- Keeps dirt and pool water off the contacts of a charging socket on a pool robot. The owner pulls it out by hand before each charge.
- Datum: the socket's axis, at the level of the cover round it.
- Socket: its round head is 13.8 mm across and stands 2 mm over the cover. The mouth is 6.3 mm across, and a contact pin 2.4 mm thick ends at the datum level.
- Neighbours: a switch begins 10.5 mm to one side, a light 12 mm to the other. Across that row there are 17 mm to a lid's edge.
- An open lid passes 9 mm over the cover.
- The socket is watertight by itself.
- Environment: chlorinated water at 2 m, sunlight.
- 20,000 a year.

The cap should hold by its own grip and come off with a fingernail. That asks for a soft material with a little interference, so it is one TPE moulding.

It seals twice. A plug of about 6.5 mm enters the 6.3 mm mouth by 4 mm, and a recess of 13.6 mm stretches over the 13.8 mm head. A 3.4 mm hole up the plug clears the contact pin.

The body is 17 x 16.4 mm and 5 mm high, so it stays under the open lid and clear of the switch and the light. On the free side a tab 7 mm wide reaches out to 13 mm. It starts 2.2 mm over the cover, which leaves room for a nail.

The tool parts under the tab and needs no slides. There is no tether, so the cap can be lost.

The part in build123d (millimetres):

```python
"""Port cap."""

import math
from build123d import *

DRAFT = 1.0
CAP_TAB, CAP_TAB_Z = 13, 2.2
CUT = Mode.SUBTRACT


def lean(height, degrees=DRAFT):
    return abs(height) * math.tan(math.radians(degrees))


def drafted(outline, z0, z1, degrees=DRAFT):
    """An outline, true at z0, drawn out to z1 and narrowing on the way."""
    plane = Plane.XY.offset(z0)
    with BuildPart() as block:
        extrude(plane * outline, abs(z1 - z0), dir=(0, 0, z1 - z0))
        if degrees:
            draft(block.faces().sort_by(Axis.Z)[1:-1], plane, degrees if z1 > z0 else -degrees)
    return block.part


def pad(x0, x1, y0, y1, z0, z1, r=0, draft=DRAFT, on=Plane.XY):
    """A block that has these sides at z0 and narrows toward z1."""
    with BuildSketch() as outline, Locations(((x0 + x1) / 2, (y0 + y1) / 2)):
        if r:
            RectangleRounded(abs(x1 - x0), abs(y1 - y0), r)
        else:
            Rectangle(abs(x1 - x0), abs(y1 - y0))
    return on.location * drafted(outline.sketch, z0, z1, draft)


def boss(x, y, z0, z1, d, draft=DRAFT, on=Plane.XY, mouth=0, long=0):
    """A drafted round boss or core pin, d across at z0, that narrows toward z1. mouth: a lead-in at z0; long: drawn out along x."""
    way = math.copysign(1, z1 - z0)
    steps = [(z0, d + 2 * mouth), (z0 + way * mouth, d)] if mouth else [(z0, d)]
    steps.append((z1, d - 2 * lean(z1 - z0, draft)))
    with BuildPart() as pin:
        if long:
            for z, across in steps:
                with BuildSketch(Plane.XY.offset(z)):
                    SlotCenterToCenter(long, across)
            loft(ruled=True)
        else:
            with BuildSketch(Plane.XZ):
                Polygon((0, z0), *[(across / 2, z) for z, across in steps], (0, z1), align=None)
            revolve(axis=Axis.Z)
    return on.location * Pos(x, y) * pin.part


with BuildPart() as cap:
    add(pad(-8.5, 8.5, -8.2, 8.2, 0.1, 5, 4, 3))
    fillet(cap.faces().sort_by(Axis.Z)[-1].edges(), 1)
    add(pad(7, CAP_TAB, -3.5, 3.5, CAP_TAB_Z, 4, 2))  # tab for a finger nail
    add(boss(0, 0, 0, 2, 13.6, 0), mode=CUT)
    add(boss(0, 0, 2.5, -2, 6.6, 1))  # plugs the mouth of the socket
    add(boss(0, 0, -2, 2, 3.4), mode=CUT)

result = cap.part
```
